A wheel's fixed axle must not turn in its aluminium fork leg when the hub motor reverses at up to 142 N m, and this part takes that torque from axle to leg. From the leg's outer face, the axle's 18.3 mm square, its corners turned to 25 mm diameter, stands out 7 mm and is followed by an M18 x 1.5 thread, whose nut must clamp the part; two M6 bolts come through the leg 42 mm either side of the axle and 4 mm above it. The leg ends 18 mm below the axle, a 15.5 mm plug on the motor's leads has to pass through the part at a wheel change, soil and water reach it, and eight are needed a year.

Reversing torque hammers the corners of a square, so hardness comes first. The plate is cut from 450 HB wear steel and zinc plated. Steel this hard can crack from the hydrogen that plating leaves in it, so the plate must be baked at 200 °C for 24 hours, starting within four hours of plating; that heat does not soften it. The square hole is 18.5 mm, a 0.2 mm fit on the axle, and also lets the 15.5 mm plug through.

With each face of the square bearing on half its width, 142 N m gives about 140 N/mm² over the 7 mm of contact. Wear steel bears that without the hole opening up.

At 9.53 mm the plate is thicker than the square is long, so the nut presses on the plate and not on the end of the square. The bolts stand 84 mm apart and each takes 142 / 0.084 = 1.7 kN.

The outline is a plain 110 x 38 mm rectangle with 6 mm corners, and its lower edge is level with the leg's foot. It is a flat cut with two drilled holes.

The part in FreeCAD (millimetres):

```python
"""Torque plate."""

import FreeCAD as App
import Part
from FreeCAD import Vector
from math import sqrt

THICK = 9.53
CLEAR = {6: 6.6}
TORQUE_BOLTS = [(-42, 4), (42, 4)]
AXLE_SQUARE = 18.3


def oblong(w, h, r, x=0, y=0):
    """A face w by h, centred on (x, y), with its corners rounded to r."""
    edges = []
    k = r * (1 - 1 / sqrt(2))
    x0, x1 = x - w / 2, x + w / 2
    y0, y1 = y - h / 2, y + h / 2
    runs = [
        [Vector(x0, y0 + r, 0), Vector(x0 + k, y0 + k, 0), Vector(x0 + r, y0, 0)],
        [Vector(x1 - r, y0, 0), Vector(x1 - k, y0 + k, 0), Vector(x1, y0 + r, 0)],
        [Vector(x1, y1 - r, 0), Vector(x1 - k, y1 - k, 0), Vector(x1 - r, y1, 0)],
        [Vector(x0 + r, y1, 0), Vector(x0 + k, y1 - k, 0), Vector(x0, y1 - r, 0)],
    ]
    for a, b in zip(runs, runs[1:] + runs[:1]):
        edges.append(Part.Arc(*a).toShape())
        edges.append(Part.LineSegment(a[-1], b[0]).toShape())
    return Part.Face(Part.Wire(edges))


def slab(face, t):
    return face.extrude(Vector(0, 0, t))


def pegs(points, d, h):
    return [Part.makeCylinder(d / 2, h, Vector(x, y, 0)) for x, y in points]


plate = slab(oblong(110, 38, 6, y=1), THICK)
plate = plate.cut(slab(oblong(AXLE_SQUARE + 0.2, AXLE_SQUARE + 0.2, 0.8), THICK))
for peg in pegs(TORQUE_BOLTS, CLEAR[6], THICK):
    plate = plate.cut(peg)

result = plate
Part.show(result)
```
